When a child presses a fabric patch in a sound book, this piece has to bend down and bridge two bare printed contacts, then spring back. It lies on a 0.1 mm thick adhesive ring of 36 mm outside and 26 mm inside diameter, with two 3 mm ribs, 6 mm apart, that reach in from one side and end about 3 mm short of the other, so that air can pass round their ends. Pile fabric of 0.85 mm is stuck on top. The switch should close at 1 to 4 N, and saliva from the fabric must not get through. With four to a book, 80,000 are needed a year.

Polyester film springs back after a 0.1 mm stroke and keeps water out. It is coated with conductive carbon ink on the side toward the contacts; carbon is enough, since the pad carries only a signal.

The thickness sets the force. Bending stiffness goes with its cube, so 0.05 mm film would be eight times softer and close at a touch over the 6 mm between the ribs. I take 0.1 mm and expect about 1.2 N there, to be confirmed on samples.

The outline is a plain disc of 36 mm. It covers the whole ring, so the full 5 mm band of glue seals it, and it needs no turning to fit. It is cut on a steel-rule die.

The model, in CadQuery:

```python
"""Shorting pad."""

import cadquery as cq

FUR_D = 26  # window over a patch
PATCH_D = FUR_D + 10
FILM_T = 0.1  # circuit, pad, and the border, which is double-sided tape measured over its glue

pad = cq.Workplane("XY").circle(PATCH_D / 2).extrude(FILM_T)

result = pad
```
